The electronics deck of an outdoor drone has a screwed lid that must keep out water jets (IP45). We need the seal between them, 4,000 a year.

Take the middle of the deck's width as x = 0. The deck's rim is 126 mm wide outside, with 9 mm corner radii at its rear edge, y = 112. It is open at the front, where another seal crosses at y = -66. Along the rim runs a lip 0.8 mm wide. Behind the lip is a seat 1.8 mm wide, 1.0 mm below the lid's face when the lid is down. Six small screws, three a side, pull the lid onto the lip. The lid comes off for service, and the seal must stay on the deck. Temperature runs from -20 to 50 °C.

The lid rests on a hard lip, so the seal only has to fill a gap of 1.0 mm. I use closed-cell foam 1.5 mm thick, which the lid squeezes by a third. Six small screws in plastic can close that, where solid rubber in the same gap would push the lid up between them.

The strip is 1.6 mm wide and starts 0.1 mm behind the lip, so it lies inside the 1.8 mm seat with 0.1 mm to spare on either side. It follows the rim as one U, round both rear corners, and has no joint along the way. Its ends run on to y = -66.5. The crossing seal is pressed back to y = -66, so they press 0.5 mm into it. Ends that stop at y = -65.5 would leave a gap of up to 0.5 mm at each side, where a jet can get in.

A steel-rule die cuts it from self-adhesive sheet. The adhesive holds it on the deck when the lid is lifted. A strip this narrow has little shape of its own, so it has to be laid into the seat with care.

The model, in CadQuery:

```python
"""Lid gasket."""

import cadquery as cq

GASKET_W = 1.6
GASKET_T = 1.5
LIP = 0.8
BAY_Y = -66
BODY_HALF = 63
DECK_END = 112
DECK_R = 9

end = BAY_Y - 0.5  # both ends press into the crossing seal


def inset(by):
    """The deck's plate with its sides moved inward; its corner radii follow."""
    return (
        cq.Workplane("XY", origin=(0, end, 0))
        .box(2 * (BODY_HALF - by), DECK_END - by - end, GASKET_T, centered=(True, False, False))
        .edges("|Z and >Y")
        .fillet(DECK_R - by)
    )


result = inset(LIP + 0.1).cut(inset(LIP + 0.1 + GASKET_W))
```
